One rear corner of a laser cutter's cabin needs a light-tight cover, 120 a year. Give all places from the cabin's centre line (x) and the floor (z), in mm. The cover runs from a seam at x 560 to the cabin's side at x 1,675, and from the skins' lower edge at z 188 to the roof at 2,200. It must leave room for a pallet stand out to x 1,375 and for loads up to z 862. The bed's rear plate also ends at x 1,375, 6 mm inside the cover. The frame behind has M5 threads at x 574 and 700, each at z 1,030, 1,510 and 2,168, and at x 1,483, z 350, 850 and 1,600. A separate 60 mm strip laps the seam and shares the screws at x 574. The cover carries a 22 mm stop button at x 1,570, z 1,300, and a 1.4 kg light barrier with M6 screws at x 1,580, z 500 and 900, and its 5 mm lead at z 700.

Frame bars stand behind the cover wherever it is screwed, so a flat 2 mm sheet is stiff enough. It is laser-cut from DC01 and powder coated, with no bends.

The blank is 1,115 x 2,012 with its lower inner part cut away. The cut stands at x 1,385 and z 910, which clears the stand by 10 and the highest load by 48. Left open, the 10 mm beside the stand would be a slit that lets laser light out. So a flexible black rubber lip, 60 wide and 6 thick, is stuck behind this upright edge after coating, from z 188 to 930. It reaches 30 mm inward, fills the 6 mm to the bed's rear plate and laps that plate by 20. Where the stand's end plates pass, at z 200 to 300 and 750 to 850, it is notched only 18 deep, so that it presses on their edges by 2. The laser must not run without this lip. The cut's inner corner has a 20 mm radius, so that no crack starts there.

Nine 6.6 mm holes take the M5 frame screws with 0.8 of play. The stop button gets a 22.6 mm hole, the barrier two 6.6 mm holes, and its lead a 12 mm hole between them. A 22 mm hole would leave the button's M22 thread no play: it needs 22.3 to 22.7 after coating, and a coat of up to 0.1 leaves at least 22.4. The lead alone would leave a ring 3.5 mm wide open to light, so a black rubber grommet for 2 mm sheet sits in its hole. The grommet's membrane closes round the lead and keeps it off the sheet's edge. The barrier hangs on the narrow strip beside the slot, whose post is screwed at three heights.

The model, in build123d, is of the sheet alone, without the rubber lip and the grommet, which are bought:

```python
"""Rear corner panel."""

from build123d import *

HALF = 1675
SKIRT = 188
HEIGHT = 2200
SKIN = 2
REAR_SCREW_X, REAR_SEAM_X, SLOT_HALF, SLOT_TOP = (400, 700), 560, 1385, 910  # rear wall and pallet slot
REAR_POST_SCREW_Z = (350, 850, 1600)
TRANSOM_Z = (1030, 1510)
WIDE = 6.6  # hole for an M5 in what is screwed to the welded frames
SEAM_COVER = (60, 14)  # width, and its screws' distance from the rear wall's seam
SILL = (220, 60, 5)
POST, RIB = (60, 60, 5), (80, 60, 5)
FRAME_X = HALF - SKIN
FRAME_Z1 = HEIGHT - SKIN
RAIL_INNER_X = FRAME_X - SILL[0]
REAR_POST_X = RAIL_INNER_X + POST[0] / 2
BARRIER_X = 1580
BARRIER_SCREW_Z = (500, 900)
BEAMS_Z = (300, 700, 1100)
CUT = Mode.SUBTRACT
CLEAR = {3: 3.4, 4: 4.5, 5: 5.5, 6: 6.6, 8: 9, 10: 11, 12: 13.5, 16: 17.5}


def grid(firsts, seconds):
    return [(a, b) for a in firsts for b in seconds]


def outline(corners, radii=0):
    """A sketch through corners, rounded by one radius or by one a corner."""
    radii = radii if isinstance(radii, (list, tuple)) else [radii] * len(corners)
    with BuildSketch() as sketch:
        with BuildLine():
            Polyline(*corners, close=True)
        make_face()
        for corner, r in zip(corners, radii):
            if r:
                fillet(sketch.vertices().sort_by_distance((*corner, 0))[0], r)
    return sketch.sketch


SEAM_SCREWS = grid([REAR_SEAM_X + SEAM_COVER[1]], (*TRANSOM_Z, FRAME_Z1 - RIB[1] / 2))
REAR_SCREWS = [(x, z) for x in REAR_SCREW_X for z in (*TRANSOM_Z, FRAME_Z1 - RIB[1] / 2)] + grid([REAR_POST_X], REAR_POST_SCREW_Z)
REAR_STOP = (1570, 1300)  # x, z of the stop buttons at the pallet slot

# After coating, a rubber lip is stuck behind the upright edge at SLOT_HALF, to keep the laser's light in
with BuildPart() as panel:
    with BuildSketch(Plane.XZ):
        add(outline([(REAR_SEAM_X, HEIGHT), (REAR_SEAM_X, SLOT_TOP), (SLOT_HALF, SLOT_TOP), (SLOT_HALF, SKIRT), (HALF, SKIRT), (HALF, HEIGHT)], [0, 0, 20, 0, 0, 0]))
        with Locations(*[p for p in REAR_SCREWS + SEAM_SCREWS if p[0] > REAR_SEAM_X]):
            Circle(WIDE / 2, mode=CUT)
        with Locations(REAR_STOP):
            Circle(22.6 / 2, mode=CUT)  # leaves an M22 thread its play after coating
        with Locations(*grid([BARRIER_X], BARRIER_SCREW_Z)):
            Circle(CLEAR[6] / 2, mode=CUT)
        with Locations((BARRIER_X, BEAMS_Z[1])):
            Circle(6, mode=CUT)  # for the grommet round the barrier's lead
    extrude(amount=SKIN / 2, both=True)

result = panel.part
```
